An electronics case is bolted to the outside of a drone's hollow cross member, and its cables pass straight from one into the other. This part keeps water out of the joint and protects the cables. 3,000 a year.

Datum: the middle of the member's face, x along it.

- The member's face is flat over a height of 74 mm; its wall is 2 mm thick.
- The case's back is flat and 232 mm long. Blind holes from its moulding open in it under this part: 3.6 mm across at (±29, −26) and (±93, −26), and 4.6 mm at (0, −33) and (±111, −33). Four feet, 12 mm across at (±103, ±24), stand on the member and hold a gap of 2.5 mm. The bolts run through the feet, and sealing washers under their heads close their holes.
- Cable holes in the wall: 26 mm at x = ±18, ±46, ±74, y = 0; 18 mm at (±14, ±26). Their edges are raw. The member isn't watertight inside, so split rubber inserts close the holes round the leads, and plugs close the unused ones.
- The joint must meet IP67 and stand fertiliser and daily washing.

A gasket cut from sheet would seal, but it couldn't cover the raw edges of ten cable holes. Moulded EPDM does both in one piece, and it stands water and fertiliser.

The body is a 228 × 74 mm sheet, 2.5 mm thick, which just fills the gap that the feet set. The sealing is done by a bead 2 mm wide and 0.7 mm high that runs round all the cable holes. The case presses it flat: 3.2 mm of rubber becomes 2.5 mm, a squeeze of 22%, which the feet fix however hard the bolts are tightened. That holds near the feet. Midway between them, 206 mm apart, the bead's push of about 1 N/mm (rubber of 50 Shore A) bows the case's 2.5 mm plastic back by some tenths of a millimetre, so the squeeze there is well under 22%. The first cases need an immersion test for this. The feet lie outside this bead, so each has a raised ring of its own to keep water from its bolt.

The bead is 180 mm long outside and 176 mm inside, so its two ends lie at x = 88 to 90 mm. If it were 6 mm longer, they would cross the blind holes in the case's back at (±93, −26), where only 0.2 mm of its width would still touch, and the joint would miss IP67. As it is, it clears those holes by 1.2 mm and the wall's 26 mm holes by 1 mm. The wall's 18 mm holes reach 0.2 mm under its long sides, which leaves 1.8 mm on the metal. The hole at (0, −33) takes 0.5 mm of the bead's width and leaves 1.5 mm, which is enough.

On the other side a thin collar stands in each cable hole. It reaches 2.5 mm, past the 2 mm wall, so no lead touches the metal's edge. The collars also locate the pad while the case is put on.

The model, in CadQuery:

```python
"""Case pad. Its beads seal a case to its cross member, and its collars line the wires' holes. A split rubber insert in each collar seals and grips its leads"""

import math
import cadquery as cq

BOTH = (1, -1)
FOUR = [(a, b) for a in BOTH for b in BOTH]
RAIL_WALL = 2
BOLT_ROW = 24
CASE_BOLT = 103
LOOM_HOLES, LOOM_D = (-74, -46, -18, 18, 46, 74), 26
SIGNAL_HOLE = (14, 26)
SIGNAL_D = 18
CASE_W = 232
PAD_H = 74
PAD_T = 2.5
PAD_BEAD = 0.7


def slope(angle):
    return math.tan(math.radians(angle))


def block(w, l, z0, z1, r):
    return cq.Workplane("XY", origin=(0, 0, z0)).rect(w, l).extrude(z1 - z0).edges("|Z").fillet(r)


def pegs(d, z0, z1, at):
    """Round bosses or holes of diameter d."""
    return cq.Workplane("XY", origin=(0, 0, z0)).pushPoints(at).circle(d / 2).extrude(z1 - z0)


CASE_HOLES = [(a * CASE_BOLT, b * BOLT_ROW) for a, b in FOUR]
CASE_FOOT_D = 12
WIRE_HOLES = ((LOOM_D, [(x, 0) for x in LOOM_HOLES]), (SIGNAL_D, [(a * SIGNAL_HOLE[0], b * SIGNAL_HOLE[1]) for a, b in FOUR]))

top = PAD_T + PAD_BEAD
collar_h = RAIL_WALL + 0.5

# the bead's ends run between the outer cable holes and the blind holes in the case's back
bead = block(180, PAD_H - 0.4, PAD_T, top, r=6).cut(block(176, PAD_H - 4.4, PAD_T, top, r=4))

piece = (
    block(CASE_W - 4, PAD_H, 0, PAD_T, r=6)
    .union(bead)
    .union(pegs(CASE_FOOT_D + 4, PAD_T, top, CASE_HOLES))
    .cut(pegs(CASE_FOOT_D + 0.2, 0, top, CASE_HOLES))
)
for d, at in WIRE_HOLES:
    r = (d - 0.1) / 2
    collar = cq.Solid.makeCone(r, r - collar_h * slope(1), collar_h, cq.Vector(0, 0, 0), cq.Vector(0, 0, -1))
    collars = cq.Workplane("XY").pushPoints(at).eachpoint(lambda loc: collar.moved(loc))
    piece = piece.union(collars).cut(pegs(d - 2, -collar_h, PAD_T, at))

result = piece
```
